- Stops a loose resin insert from rattling along its length inside an air chamber.
- Seat: a round pocket in the insert's end, 8 mm in diameter and 2 mm deep.
- Opposite: a flat aluminium wall, 0.4 mm from the insert's end once the chamber is shut.
- It must stay in its pocket while the insert is handled and slid in, in any position.
- Surroundings: compressed air with traces of grease, 5 to 60 °C. Nothing slides on it in use.
- Two in each unit, so 40,000 a year.

The plug has 2 + 0.4 = 2.4 mm of depth when the chamber is shut. It is 3 mm tall, so the wall squeezes it by 0.6 mm, or 20 percent, and it pushes the insert against the far end.

A foot 8.2 mm wide and 0.8 mm high grips the 8 mm pocket, so the plug holds itself without glue. Above the foot it narrows to a cone, from 6.5 to 5 mm. Rubber hardly changes in volume, and the space round the cone gives it somewhere to bulge. The tip is rounded by 0.5 mm.

It is compression moulded in nitrile, which stands the grease. The mould parts at the flat foot, and the cone draws out freely.

The part in build123d (millimetres):

```python
"""Holding rubber."""

from build123d import *

CHAMFER = 0.5
PLUG_D = 8
PLUG_TIGHT, PLUG_RIM, PLUG_NECK, PLUG_TIP, PLUG_H = 0.2, 0.8, 6.5, 5, 3


def rims(part, d, z):
    """The circular edges of that diameter at that height."""
    return [e for e in part.edges().filter_by(GeomType.CIRCLE)
            if abs(2 * e.radius - d) < 1e-3 and abs(e.arc_center.Z - z) < 1e-3]


with BuildPart() as plug:
    with BuildSketch():
        Circle((PLUG_D + PLUG_TIGHT) / 2)
    extrude(amount=PLUG_RIM)
    with Locations((0, 0, (PLUG_RIM + PLUG_H) / 2)):
        Cone(PLUG_NECK / 2, PLUG_TIP / 2, PLUG_H - PLUG_RIM)
    fillet(rims(plug, PLUG_TIP, PLUG_H), CHAMFER)

result = plug.part
```
